This piece turns the corner between a robot's elbow joint and its forearm. The two axes cross at a right angle, and their crossing is the datum. The joint's flange meets it 68.2 mm from there along one axis, and the forearm's flange 73 mm along the other. Both connections are alike: a V clamp on a ridge 92 mm across with an 85 mm neck, a shoulder 7 mm behind the face, a 64 mm pilot 3 mm long, and two 6 mm dowels on a 75 mm circle, square to the plane of the bend. The neighbouring housing is 120 mm across and the bend should run flush with it.

The joint drives with up to 204 N m. Four thin wires pass through. Spatter and dust outside; 1,200 a year.

The space fixes the shape. The shoulder on the joint's side lies 61.2 mm from the crossing, so a 120 mm tube can bend on a centre line of 61 mm at most. That leaves a 1 mm radius in the crotch, which is just enough to be a bend and not a mitre.

A hollow that turns a corner calls for a core, so I cast it in A356 in a gravity die. The wall is 4 mm, for the metal's flow more than for strength: 204 N m twists it with about 2.5 MPa. Near each end the hollow closes to a web with a 61 mm opening, which backs the shoulder and lets the wires through.

The dowels take 204 / 0.075 = 2720 N each, so their holes are reamed in solid metal. Both ends are turned from 1.5 mm of stock, and the outside is coated grey.

The part in CadQuery (millimetres):

```python
"""Elbow bend."""

import cadquery as cq

ELBOW_OFFSET = 136.7
LEAD = 0.5
STOCK = 1.5  # on the machined faces of castings
NECK, NECK_DEPTH, RIDGE_DEPTH, RIDGE_ROOT, RIDGE_TIP = 7, 17.5, 14, 3.5, 2.2  # V flange with 20 degree flanks
SPIGOT, DOWEL, DOWEL_LENGTH, DOWEL_DEPTH = 3, 6, 14, 22.5  # two dowels alone carry the peak torque

RADIUS = 60
WALL = 4
END = -61.5  # the housing's face at the output
PORT_BORE = 32
MATE = END - NECK

BEND_RADIUS, BEND_PORT, BEND_WEB = 61, 73, 5
BEND_TOP = ELBOW_OFFSET + MATE

# profile plane, face plane, origin, where the bend meets the port, first dowel's angle
BEND_ENDS = (
    ("XZ", "XY", (0, 0, BEND_TOP), BEND_RADIUS - BEND_TOP, 90),
    ("ZX", "YZ", (BEND_PORT, 0, 0), BEND_RADIUS - BEND_PORT, 0),
)


def quarter_bend(radius):
    return (
        cq.Workplane("XY", origin=(0, 0, BEND_RADIUS))
        .circle(radius)
        .revolve(90, (BEND_RADIUS, 0, 0), (BEND_RADIUS, -1, 0))
    )


def v_flange():
    """From the shoulder to the mating face."""
    neck, ridge = RADIUS - NECK_DEPTH, RADIUS - RIDGE_DEPTH
    return [(neck, -NECK), (neck, -RIDGE_ROOT), (ridge, -RIDGE_TIP), (ridge, 0)]


def port_inside(depth):
    return [(PORT_BORE + LEAD, 0), (PORT_BORE, -LEAD), (PORT_BORE, -depth)]


def bend_room():
    size = 200
    web = NECK + BEND_WEB + 0.5
    limits = cq.Workplane("XY").box(size, size, size, centered=(False, True, False)).translate(
        (BEND_PORT - web - size, 0, BEND_TOP - web - size)
    )
    return quarter_bend(RADIUS - WALL).intersect(limits)


bend = quarter_bend(RADIUS)
port_depth = SPIGOT + 1
for profile, face, origin, start, angle in BEND_ENDS:
    port = (
        cq.Workplane(profile, origin=origin)
        .polyline([
            (0, start), (RADIUS, start), (RADIUS, -NECK),
            *v_flange(), *port_inside(port_depth), (0, -port_depth),
        ])
        .close()
        .revolve(360, (0, 0, 0), (0, 1, 0))
    )
    bend = bend.union(port)

bend = bend.cut(bend_room())

for profile, face, origin, start, angle in BEND_ENDS:
    bore = (
        cq.Workplane(face, origin=origin)
        .circle(PORT_BORE - STOCK)
        .extrude(-(NECK + BEND_WEB + 2))
    )
    dowels = (
        cq.Workplane(face, origin=origin)
        .polarArray(RADIUS - DOWEL_DEPTH, angle, 360, 2)
        .circle((DOWEL + 0.03) / 2)
        .extrude(-(DOWEL_LENGTH / 2 + 1))
    )
    bend = bend.cut(bore).cut(dowels)

result = bend
```
